A heated aluminium block holds a cuvette at 37 °C under the head plate of a bench instrument. The plate also carries a sample point that should stay near room temperature. This part goes between block and plate.

- Datum: the axis of the cuvette's pocket. The block's top is 32 mm wide and runs from 9.4 mm behind the axis to 14 mm ahead of it.
- The pocket and the plate's window, with their corner reliefs, reach 14.8 mm square; keep that clear.
- Two stainless M3 screws, 12 mm to either side and 9 mm ahead of the axis, pull the block up to the plate. Their heads bear on the block's underside, 27 mm below its top.
- The plate is 10 mm thick and the pocket 24 mm deep. A 45 mm cuvette must stand at least 8 mm above the plate.
- Heat passed: under 1 W with the plate at 15 °C.
- Swabbing may press 25 N down into the pocket. Water and 70% ethanol get in.
- 3,000 a year.

The cuvette limits the thickness: 45 − 24 − 10 − 8 leaves 3 mm. The part uses all of it, and the rest of the insulation comes from having little area.

So it is a frame, 21 mm square outside and 15 mm inside, with a 9 mm round lug at each screw. That is about 300 mm² of acetal, which passes 0.31 × 0.0003/0.003 = 0.03 W/K, or 0.7 W over 22 K. A sheet covering the whole block would have about 505 mm² and pass 1.1 W, over the limit.

The two screws cross the frame as well. From their heads, 30 mm below the plate, they carry 2 × 16 × 0.0000071/0.03 = 0.0076 W/K, or 0.17 W, and the air round their shanks lets in about 0.1 W more. That makes some 0.95 W in all: under the limit, with little to spare. The screws must stay stainless, as plain steel carries about three times the heat and would go over.

The 15 mm opening just clears the pocket's corner reliefs. The lugs reach 4.5 mm ahead of the screws, which gives the block an edge to bear on when someone presses into the pocket: 25 N then pulls the two screws with 25 × 13.5/4.5 = 75 N together.

Acetal is stiff and takes water and ethanol. The part is flat, so it is laser-cut from 3 mm sheet and needs no tool.

The part in build123d (millimetres):

```python
"""Thermal break."""

from build123d import *

CUT = Mode.SUBTRACT
CLEAR_M3 = 3.4
BLOCK_SCREWS = [(-12, 9), (12, 9)]
BREAK_T, BREAK_HOLE, BREAK_RIM = 3, 15, 3

side = BREAK_HOLE + 2 * BREAK_RIM
with BuildPart() as piece:  # a narrow frame, 0.03 W/K, between the heated block and the head plate
    with BuildSketch():
        RectangleRounded(side, side, 3)
        with Locations(*BLOCK_SCREWS):
            Circle(4.5)
            Circle(CLEAR_M3 / 2, mode=CUT)
        RectangleRounded(BREAK_HOLE, BREAK_HOLE, 2, mode=CUT)
    extrude(amount=BREAK_T)

result = piece.part
```
